Inside a small drone, a battery slides in from behind beneath the flight board, with loose leads on both sides. One part must guide the battery, keep leads out of its way and carry the board. Datum in mm: x from the centre plane, y rearward, z up from the tops of the hull's two screw bosses, on which it stands.

- Battery: 23.4 wide at the bottom, sides leaning in 1 degree, top at z 10.7; its nose stops at y -14. It slides on two rails of the hull at x ±9.5, their tops at z 0.
- Connector header: hangs under the board, 9 wide, from y -24 to -14.5, down to z 3.4; its two blades reach back to y -9.5. It comes down from above with the board. Plugging in pushes it forward; allow 10 N.
- Hull: dowels 1.57 across at (±13.8, 19.3); 1.7 mm screws at (±15, -5). Two posts, one at each side, reach inward to x ±12.3 at y -15.1 to -13.7, up to z 12.5.
- Board underside at z 12.6. Screws at (-7.2, -23.4) and (13.8, 19.3); 1.6 mm locating holes at (7.2, -23.4) and (-13.8, 19.3).
- Solder pins stick out 0.6 below the board at x ±9.5, y -5 to 13.
- Yearly need: 200,000.

What matters is that the battery meets its connector, and the connector hangs on the board. So one ABS moulding guides the one and locates the other. A single core forms the battery's way and the holes for the hull's dowels, which keeps them true to each other.

The way has 0.15 mm of play at each side and 0.1 mm on top. Over its last 1.6 mm the mouth flares by 0.8 mm, so the user need not aim. Walls are 1 mm; at the two front corners they are cut away to clear the hull's posts.

Four bosses carry the board at z 12.6. Two take screws, and the two on the other diagonal have pins that locate it. The rear pair stand right over the dowels. A pocket wall 1.2 mm thick stands 0.1 mm behind the header. Once that gap has closed, it takes the push of plugging in and relieves the solder joints; the pull of unplugging they bear alone. Webs tie the front bosses to that wall. Two long slots, 1.8 mm wide, give the solder pins room.

CAD program (build123d, mm):

```python
"""Battery tunnel. Guides the battery to its connector, parts it from the leads, backs the header and carries the flight board.
Drawn at its height in the hull: z 22 here (SHELF_Z) is the brief's z 0."""

import math
from build123d import *

THIN = 1.0  # walls of the way, and sides of the header's pocket
RIB = 1.2  # back of the header's pocket, screw lugs, and half the webs' thickness
RIB_DRAFT = 0.5
SMALL, LARGE = 1.4, 1.7  # thread-forming screws
PILOT = {SMALL: 1.1, LARGE: 1.35}
CLEAR = {SMALL: 1.6, LARGE: 1.9}
SHELF_Z = 22
BOSS_D = 3.8
PACK_W, PACK_Y, PACK_Z, PACK_TOP = 23.4, -14, SHELF_Z + 0.1, 32.7
BLADES_W = 9
BLADES_Z = 28.2
HEADER_Y, BLADES_L = (-24, PACK_Y - 0.5), 5  # the faces of header and socket stay apart
TUNNEL_Y, TUNNEL_PLAY, TUNNEL_FLARE = (HEADER_Y[1], 32.8), (0.15, 0.1), (1.6, 0.8)  # play at the sides and on top; length and width of the lead-in
TUNNEL_TOP = PACK_TOP + TUNNEL_PLAY[1] + THIN
TUNNEL_SCREW, TUNNEL_DOWEL, DOWEL_D = (15, -5), (13.8, 19.3), 1.6
BOARD_T, BOARD_Z = 1, 34.6
BOARD_TOP = BOARD_Z + BOARD_T
BOARD_SCREWS, BOARD_PINS = [(-7.2, -23.4), TUNNEL_DOWEL], [(7.2, -23.4), (-TUNNEL_DOWEL[0], TUNNEL_DOWEL[1])]
PLUG_X = 9.5
MOTOR_PLUG_Y = (-4.2, 11.7)


def tan(degrees):
    return math.tan(math.radians(degrees))


def both(half):
    """A whole outline from its half on +x."""
    return [*half, *[(-p[0], *p[1:]) for p in reversed(half) if p[0]]]


def inset(points, by):
    """The outline that runs parallel inside another, seen from above."""
    flat = [Vector(p[0], p[1]) for p in points]
    sense = math.copysign(1, sum(a.cross(b).Z for a, b in zip(flat, flat[1:] + flat[:1])))
    inward = [Vector(0, 0, sense).cross(b - a).normalized() for a, b in zip(flat[-1:] + flat, flat)]
    moved = [p + (m + n) * by / (1 + m.dot(n)) for p, m, n in zip(flat, inward, inward[1:] + inward[:1])]
    return [(q.X, q.Y, *p[2:]) for p, q in zip(points, moved)]


def level(points, z):
    return [(p[0], p[1], z) for p in points]


def faceted(*rings):
    """A solid with straight sides from each ring of corners to the next."""
    return Solid.make_loft([Wire.make_polygon(ring) for ring in rings], ruled=True)


def prism(points, z0, z1, draft=0.0, at=None):
    """An outline, true at height `at`, that narrows upward by the draft (downward, if that is negative)."""
    at = z0 if at is None else at
    return faceted(*[level(inset(points, (z - at) * tan(draft)), z) for z in (z0, z1)])


def block(x0, x1, y0, y1, z0, z1, draft=0.0, at=None):
    return prism([(x0, y0), (x1, y0), (x1, y1), (x0, y1)], z0, z1, draft, at)


def peg(x, y, tip, root, d, draft=RIB_DRAFT):
    """An upright boss or core pin, d across at its tip and wider toward its root."""
    length = abs(root - tip)
    plane = Plane((x, y, tip), x_dir=(1, 0, 0), z_dir=(0, 0, root - tip))
    return Solid.make_cone(d / 2, d / 2 + length * tan(draft), length, plane) if draft else Solid.make_cylinder(d / 2, length, plane)


def pilot(x, y, mouth, depth, screw_d):
    """The cored hole for a thread-forming screw; its size holds at half its depth."""
    return peg(x, y, mouth + depth, mouth - math.copysign(0.1, depth), PILOT[screw_d] - abs(depth) * tan(0.7), 0.7)


def paired(*solids, about=Plane.YZ):
    return [*solids, *[s.mirror(about) for s in solids]]


def tunnel_body(wall=0.0):
    """The battery's way, open below, with a flared mouth; with a wall, its outside."""
    (front, rear), (side, above), (run, flare) = TUNNEL_Y, TUNNEL_PLAY, TUNNEL_FLARE

    def section(y, grow):
        heights = (SHELF_Z - (not wall), PACK_TOP + above + wall + grow)
        return [(x, y, z) for x, z in both([(PACK_W / 2 + side + wall + grow - (z - PACK_Z) * tan(1), z) for z in heights])]

    with BuildPart() as body:
        add(faceted(section(front - 2, 0), section(rear - run, 0), section(rear + run / 2, 1.5 * flare)))
        add(block(-20, 20, front - wall - 0.1, rear + (not wall), 10, 40, RIB_DRAFT, at=SHELF_Z), mode=Mode.INTERSECT)
    return body.part


def tunnel_cores():
    """Under the board's four bosses; the two rear ones take the lower shell's dowels."""
    (x, y), (front_x, front_y) = TUNNEL_DOWEL, BOARD_PINS[0]
    return paired(peg(x, y, SHELF_Z + 5, SHELF_Z - 1, DOWEL_D), peg(x, y, SHELF_Z + 0.3, SHELF_Z - 1, DOWEL_D, 45), peg(front_x, front_y, SHELF_Z + 5, SHELF_Z - 1, DOWEL_D))


half, (back, face) = BLADES_W / 2 + 0.1, HEADER_Y
with BuildPart() as tunnel:
    add([tunnel_body(THIN), block(-half - THIN, half + THIN, back - 0.1 - RIB, face, SHELF_Z, BOARD_Z, RIB_DRAFT, at=BOARD_Z)])
    add([peg(x, y, BOARD_Z, SHELF_Z, BOSS_D - 0.2) for x, y in BOARD_SCREWS + BOARD_PINS])
    x, y = BOARD_PINS[0]
    add(block(-x, x, y - RIB, y + RIB, SHELF_Z, BOARD_Z, RIB_DRAFT, at=BOARD_Z))  # webs to the two front bosses
    add(paired(peg(PACK_W / 2 - 1, -10.5, BOARD_Z, TUNNEL_TOP - 0.5, 2)))  # two more pads under the board
    for x, y in BOARD_PINS:
        add([peg(x, y, BOARD_TOP, BOARD_Z, DOWEL_D - 0.15), peg(x, y, BOARD_TOP + 0.4, BOARD_TOP, DOWEL_D - 0.62, 30)])
    x, y = TUNNEL_SCREW
    add(paired(peg(x, y, SHELF_Z + RIB, SHELF_Z, BOSS_D + 0.2), block(PACK_W / 2 + 0.5, x, y - BOSS_D / 2, y + BOSS_D / 2, SHELF_Z, SHELF_Z + RIB, RIB_DRAFT)))
    add([tunnel_body(), *tunnel_cores(), *paired(peg(x, y, SHELF_Z - 1, SHELF_Z + 2, CLEAR[LARGE], 0))], mode=Mode.SUBTRACT)
    add(block(-half, half, back - 0.1, face + BLADES_L + 0.5, SHELF_Z - 1, 40, -RIB_DRAFT, at=BLADES_Z - 2.8), mode=Mode.SUBTRACT)  # the header's pocket
    add(paired(block(PACK_W / 2 - 0.2, 20, face - 5, face + 1.3, SHELF_Z - 1, 40, -RIB_DRAFT)), mode=Mode.SUBTRACT)  # past the hull's two posts
    add(paired(block(PLUG_X - 0.9, PLUG_X + 0.9, MOTOR_PLUG_Y[0] - 2, MOTOR_PLUG_Y[1] + 2, PACK_TOP - 1, 40)), mode=Mode.SUBTRACT)  # under the sockets' pins
    add([pilot(x, y, BOARD_Z, -5, LARGE) for x, y in BOARD_SCREWS], mode=Mode.SUBTRACT)

result = tunnel.part
```
